Design the right aileron of a 2.4 m mapping drone that cruises at about 20 m/s. It fills an opening 401 mm long in the wing's trailing edge and continues the wing's section, which at the hinge line is 26 mm thick inboard and 21 mm outboard; the trailing edge, 3 mm thick, lies 85 mm behind the hinge line inboard and 59 mm outboard. The hinge line runs 16 mm above the flat underside and 0.7 mm behind the wing's upright rear face. Four pin hinges, with leaves 4 mm wide, 13 mm long and 3 mm thick, stand 44, 148, 252 and 356 mm from the inboard end. It swings 22° up and 28° down. A control horn with a 22 × 20 mm foot sits underneath, 174 mm from the inboard end and 24 mm behind the hinge line, screwed to a 30 × 18 × 2 mm plate on top; its rod pulls with up to 17 N. 600 a year.

Air loads are only a few newtons, so a solid moulding of bead foam is stiff enough and comes out with its finished skin. The mould parts from the hinge line to the trailing edge.

The piece is 397 mm long, leaving 2 mm at each end. Its front starts 0.7 mm behind the hinge line and leans back from there, 24° above and 30° below, so the faces become parallel only 2° beyond each throw, and even there 1.3 mm stays between foam and foam.

The hinge slots start 1.5 mm below the hinge line and open upward, so the hinges are laid in with glue from above.

At the horn, one recess underneath takes the foot and another on top takes the plate, with 10 mm of foam between them and a 5.2 mm hole through it. The screw clamps that foam, so the rod's 17 N is spread over both faces instead of tearing at a glued skin.

The part in FreeCAD (millimetres):

```python
"""Aileron right.

x runs outboard from the aircraft's centre plane, y forward from the leading edge of the wing's root, z up.
The opening's inboard end lies at x = 682, the hinge line at y = -221 and z = 160, the flat underside at z = 144.
"""

import math
import FreeCAD as App
import Part
from FreeCAD import Vector

WING_X = 143
WING_Z, EDGE = 144, 3  # flat underside; thickness of trailing edges
AEROFOIL = [(0, 0.39, 0.39), (0.004, 0.29, 0.48), (0.015, 0.19, 0.57), (0.04, 0.075, 0.7), (0.08, 0, 0.82), (0.14, 0, 0.92), (0.21, 0, 0.97),
            (0.3, 0, 0.98), (0.4, 0, 0.95), (0.52, 0, 0.86), (0.64, 0, 0.71), (0.76, 0, 0.51), (0.88, 0, 0.27), (1, 0, 0)]
WING = [(WING_X, 0, -312, WING_Z, 42), (320, 0, -312, WING_Z, 42), (490, 0, -312, WING_Z, 42), (620, 0, -309, WING_Z, 42), (740, 0, -303, WING_Z, 42),
        (870, -2, -296, WING_Z, 41), (970, -4, -289, WING_Z, 40), (1040, -7, -283, WING_Z, 40), (1090, -10, -279, WING_Z, 39), (1125, -15, -276, 146, 37),
        (1155, -26, -273, 149, 33), (1180, -45, -271, 152, 28), (1198, -74, -269, 154, 21), (1209, -114, -268, 156, 14), (1215, -175, -267, 157, 7)]
AILERON_X, AILERON_AXIS, AILERON_UP, AILERON_DOWN = (682, 1083), (-221, 160), 22, 28
AILERON_HINGES = (726, 830, 934, 1038)
AILERON_HORN_X = 856
GAP = 0.7  # each side of a hinge line
HORN_TIP, HORN_BASE, HORN_PLATE = (24, 19), (22, 20, 2.5), (30, 18)
PIN_HINGE = (4, 13, 3)  # width, length of a leaf, thickness


def lofted(rows, section):
    """A smooth solid through a table's rows. More rows are put between them on curves that never overshoot."""
    parts = math.ceil(18 / (len(rows) - 1))
    steps = [math.hypot(b[0] - a[0], max(abs(v - u) for u, v in zip(a[1:], b[1:])) / 2) for a, b in zip(rows, rows[1:])]
    rates = [[(v - u) / h for u, v in zip(a, b)] for a, b, h in zip(rows, rows[1:], steps)]
    slopes = [rates[0], *([2 * p * q / (p + q) if p * q > 0 else 0 for p, q in zip(a, b)] for a, b in zip(rates, rates[1:])), rates[-1]]
    fine = [[(1 + 2 * t) * (1 - t) ** 2 * a + t * (1 - t) ** 2 * h * p + t * t * (3 - 2 * t) * b + t * t * (t - 1) * h * q
             for a, b, p, q in zip(rows[k], rows[k + 1], slopes[k], slopes[k + 1])] for k, h in enumerate(steps) for t in (i / parts for i in range(parts))]
    return Part.makeLoft([section(row) for row in (*fine, rows[-1])], True, False, False, 8)


def wing_points(lead, trail, low, thick):
    """(y, z) round a wing section, from the trailing edge along the underside and back over the top."""
    lower = [(lead + (trail - lead) * f, low + thick * a) for f, a, b in AEROFOIL]
    upper = [(lead + (trail - lead) * f, low + thick * b + EDGE * f) for f, a, b in AEROFOIL]
    return lower[::-1] + upper[1:]


def foil(points, x):
    """An aerofoil as one curve round the nose and a straight trailing edge."""
    run = [f + 0.12 * math.sqrt(f) for f, *_ in AEROFOIL]
    spots = [Vector(x, y, z) for y, z in points]
    curve = Part.BSplineCurve()
    curve.interpolate(Points=spots, Parameters=[-t for t in run[::-1]] + run[1:])
    return Part.Wire([curve.toShape(), Part.LineSegment(spots[-1], spots[0]).toShape()])


def slope(degrees):
    return math.tan(math.radians(degrees))


def hinge_slots(places):
    """Slots for pin hinges, open toward the top."""
    width, leaf, thick = PIN_HINGE
    return [Part.makeBox(width, 2 * leaf + 1, 30, place + Vector(-width / 2, -leaf - 0.5, -thick / 2)) for place in places]


def bevel(hinge, up, down, start, end, reach=30):
    """What a control surface fills behind its hinge line (y, z), with room for its throw."""
    y, z = hinge[0] - GAP, hinge[1]
    points = [(y, z), (y - reach * slope(up + 2), z + reach), (y - 120, z + reach), (y - 120, z - reach), (y - reach * slope(down + 2), z - reach)]
    rim = Part.makePolygon([Vector(start, *p) for p in points + points[:1]])
    return Part.Face(rim).extrude(Vector(end - start, 0, 0))


def wing_skin():
    return lofted(WING, lambda row: foil(wing_points(*row[1:]), row[0]))


AILERON_HORN_Z, AILERON_PLATE_Z = WING_Z + 2, 156


def horn_seat(place, depth):
    """Recesses for a horn's base under the place and, depth above it, its back plate."""
    width, length, _ = HORN_BASE
    return [
        Part.makeBox(width + 0.4, length + 0.4, 20, place + Vector(-width / 2 - 0.2, -length / 2 - 0.2, -20)),
        Part.makeBox(HORN_PLATE[0] + 0.4, HORN_PLATE[1] + 0.4, 20, place + Vector(-HORN_PLATE[0] / 2 - 0.2, -HORN_PLATE[1] / 2 - 0.2, depth)),
        Part.makeCylinder(2.6, depth + 2, place + Vector(0, 0, -1)),
    ]


def make_aileron_right():
    part = wing_skin().common(bevel(AILERON_AXIS, AILERON_UP, AILERON_DOWN, AILERON_X[0] + 2, AILERON_X[1] - 2))
    slots = hinge_slots([Vector(x, *AILERON_AXIS) for x in AILERON_HINGES])
    horn = Vector(AILERON_HORN_X, AILERON_AXIS[0] - HORN_TIP[0], AILERON_HORN_Z)
    for tool in slots + horn_seat(horn, AILERON_PLATE_Z - AILERON_HORN_Z):
        part = part.cut(tool)
    return part


result = make_aileron_right()
Part.show(result)
```
